- Job: close the underside of a small aircraft's left wing over its hollow cells, the cross tube and the servo lead.
- Datum, in mm: x outboard from the centreline, y aft of the nose joint, z up from the chord plane.
- Recess in the wing: from the root joint (x about 52) to x 164. Its front edge runs from (69, 45) to (164, 111), its rear edge along y 147. Between the joint and x 65 it covers only y 109 to 147. Its roof is at z 0. These are the part's own edges: the recess is cut 0.1 wider on every side, for the glue that holds the part in.
- The outside is flush with the wing's underside, which lies up to 12 below the chord plane at the joint, about 6 at x 78 and about 5 at x 150.
- The 5 mm wide tube runs along y 129 to x 140. In a hard pull-up it presses down on this part with about 9 N, mostly near its outer end.
- The pilot must find the balance point, y 90, by touch.
- Slides over grass at each landing. Mass matters.
- 10,000 a year.

A flat inner face on the chord plane closes every channel at once and gives the tube a straight bed. The piece is moulded in bead foam like the skin around it. It has no undercut, so a plain two-part mould is enough.

Two cells are cored from above, between x 69 and x 128, down to a 3.5 mm skin. Further out only about 5 mm of depth is left; coring there would save little, so it stays solid. The cells end at y 122.5, which leaves 4 mm of full depth beside the tube. The foam under the tube is also uncut, since the 9 N lands there.

A round pip, 4 mm across and 0.25 mm high, stands on the underside at y 90. A fingertip finds it when the pilot checks the balance, and it needs no sticker.

The model, in build123d:

```python
"""Left wing cover. Closes the cells and channels from below"""

import functools
import math
from build123d import *

STATIONS = (0.012, 0.05, 0.12, 0.21, 0.32, 0.45, 0.6, 0.76, 0.9)
ROOT_FOIL = (0.3, 0.49, 0.68, 0.85, 0.98, 1, 0.86, 0.56, 0.23)
WING_FOIL = (0.26, 0.52, 0.77, 0.94, 1, 0.9, 0.66, 0.35, 0.12)
TRAILING_EDGE = 3  # the thinnest free edge that the beads fill
ROOT = ((59.5, 7, 0), (49.8, 166, 0), 17.4, 13.5, ROOT_FOIL)
SHOULDER = ((62, 8.5, 0), (52.5, 168.5, 0), 17.4, 13.5, ROOT_FOIL)
KINK = ((78, 26.5, 0), (76, 186, 0), 12.6, 6.2, WING_FOIL)
TIP = ((293.5, 186, 0), (286.5, 262.5, 5.5), 6.7, 2.6, WING_FOIL)
COVER = [(40, 109), (65, 109), (65, 45), (69, 45), (164, 111), (164, 147), (40, 147)]
CELLS = [[(69, 50.5), (98, 70.5), (98, 122.5), (69, 122.5)], [(102, 73.5), (128, 91.5), (128, 122.5), (102, 122.5)],
         [(132, 94.5), (160, 113.5), (160, 122.5), (132, 122.5)]]  # for lightness
CELL_SKIN = 3.5
BALANCE_Y = 90  # 8 percent of the mean chord ahead of the neutral point; the battery slides 8 each way to reach it with a camera of 0 to 15 g
VENT_D, VENT_HEIGHT = 4, 0.25


def skin_point(lead, trail, height, station, share):
    """A point of an aerofoil's top skin, or of its underside if height is negative."""
    return Vector(lead) + (Vector(trail) - Vector(lead)) * station + Vector(0, 0, height * share + math.copysign(station * TRAILING_EDGE / 2, height))


def aerofoil(lead, trail, height, depth, foil):
    """A wing section: one curve from the trailing edge round the nose and back, and a blunt edge."""
    top, under = ([skin_point(lead, trail, h, s, f) for s, f in zip((*STATIONS, 1), (*foil, 0))] for h in (height, -depth))
    points = top[::-1] + [Vector(lead)] + under
    steps = [math.sqrt(s) for s in (*STATIONS, 1)]
    return Face(Wire([Edge.make_spline(points, parameters=[-s for s in steps[::-1]] + [0] + steps), Edge.make_line(points[-1], points[0])]))


def upright(outline, z0, z1, corner=0, taper=0):
    """A prism on an outline in plan, from z0 to z1."""
    with BuildPart() as prism:
        with BuildSketch(Plane.XY.offset(z0)) as plan:
            Polygon(*outline, align=None)
            if corner:
                fillet(plan.vertices(), corner)
        extrude(amount=abs(z1 - z0), dir=(0, 0, math.copysign(1, z1 - z0)), taper=taper)
    return prism.part


def vent_marks(skin, spots, way):
    """The low round pips where lines along way, through the spots, meet the skin."""
    marks = []
    for spot in spots:
        start = Vector(spot) - Vector(way) * 100
        point, normal = min(skin.find_intersection_points(Axis(start, way)), key=lambda hit: (hit[0] - start).length)
        marks.append(Solid.make_cylinder(VENT_D / 2, 0.8 + VENT_HEIGHT, Plane(point - normal * 0.8, z_dir=normal)))
    return marks


@functools.cache
def wing_loft():
    with BuildPart() as wing:
        loft([aerofoil(*section) for section in (ROOT, SHOULDER, KINK, TIP)], ruled=True)
    return wing.part


def cover_space(play):
    with BuildPart() as space:
        with BuildSketch():
            Polygon(*COVER, align=None)
            offset(amount=play, kind=Kind.INTERSECTION)
        extrude(amount=20, dir=(0, 0, -1))
    return space.part


def cells(outlines, way):
    """Rooms that reach from the chord plane up (1) or down (-1) to within a skin's thickness of the outside."""
    inside = Pos(0, 0, -way * CELL_SKIN) * wing_loft()
    return [upright(outline, -way / 2, way * 20, 3) & inside for outline in outlines]


@functools.cache
def cover_skin():
    with BuildPart() as skin:
        add(wing_loft())
        add(cover_space(0), mode=Mode.INTERSECT)
        add(vent_marks(wing_loft(), [(KINK[0][0] + 8, BALANCE_Y, 0)], (0, 0, 1)))  # balance mark
    return skin.part


def cover_from_above():
    return cells(CELLS[:2], -1)


with BuildPart() as cover:
    add(cover_skin())
    for cutter in cover_from_above():
        add(cutter, mode=Mode.SUBTRACT)

result = cover.part
```
